A drone's video transmitter draws 6 W and is carried outside a printed nylon battery bay, which must not take its heat. This part mounts the transmitter and cools it. Datum: the middle of the transmitter's mounting face; x runs along the bay, y is up.

- Transmitter: 38 mm along x, 44 mm high, 48 g; four M2.5 threads on a 25.5 mm square.
- Bay: four bosses with M2.5 threads at x = 26 and 74, y = ±15. They stand 2.5 mm off the wall, and their faces are 1.5 mm from the transmitter's.
- The wall runs from x = −61 to 87. The hull's curve begins at y = 22.
- Cooling: the propellers' wash in flight.
- Outdoors, light showers.
- 100 a year.

Six watts need area more than thickness. A flat 5052 plate, 100 × 40 mm, has about 0.0065 m² on its two faces that the transmitter leaves bare. If the wash carries off 30 W/m²K, it runs 6 / (0.0065 × 30) = 31 K above the air on average; that figure is still to be tested. The 62 mm beyond the transmitter cool toward their end and count for only about 74% of their 0.0050 m². With the 0.0015 m² behind the transmitter that leaves 0.0052 m², so the plate is 6 / (0.0052 × 30) = 38 K above the air where the transmitter sits. It is anodised black so that it also radiates.

The 1.5 mm thickness fills the space between the transmitter and the bosses. The plate starts level with one end of the transmitter and extends 62 mm past the other, where it picks up the four bosses. Their screws can then be reached beside the transmitter. At 40 mm high it stays under the hull's curve.

The transmitter is screwed on first, from behind. Those screw heads sit in the 2.5 mm gap to the wall, which also lets air pass. All eight holes are 2.9 mm, and the corners are rounded to 3 mm. Laser cutting makes it in one operation, with no bends.

The part in CadQuery (millimetres):

```python
"""Transmitter plate. Carries the transmitter and spreads its heat along the bay's side; the origin is behind the transmitter's middle."""

import cadquery as cq

CLEAR = {2: 2.4, 2.5: 2.9, 3: 3.4}  # ISO 273 medium
VIDEO_L = 38
VIDEO_PITCH = 25.5
SINK_L = 100
SINK_H = 40
SINK_T = 1.5
SINK_HOLES = [(y, z) for y in (26, 74) for z in (-15, 15)]  # from the transmitter's middle


def square(pitch):
    return [(x * pitch / 2, y * pitch / 2) for x, y in ((-1, -1), (1, -1), (1, 1), (-1, 1))]


result = (
    cq.Workplane("XY")
    .center((SINK_L - VIDEO_L) / 2, 0)
    .rect(SINK_L, SINK_H)
    .extrude(SINK_T)
    .edges("|Z")
    .fillet(3)
    .faces(">Z")
    .workplane(origin=(0, 0, SINK_T))
    .pushPoints(SINK_HOLES + square(VIDEO_PITCH))
    .hole(CLEAR[2.5])
)
```
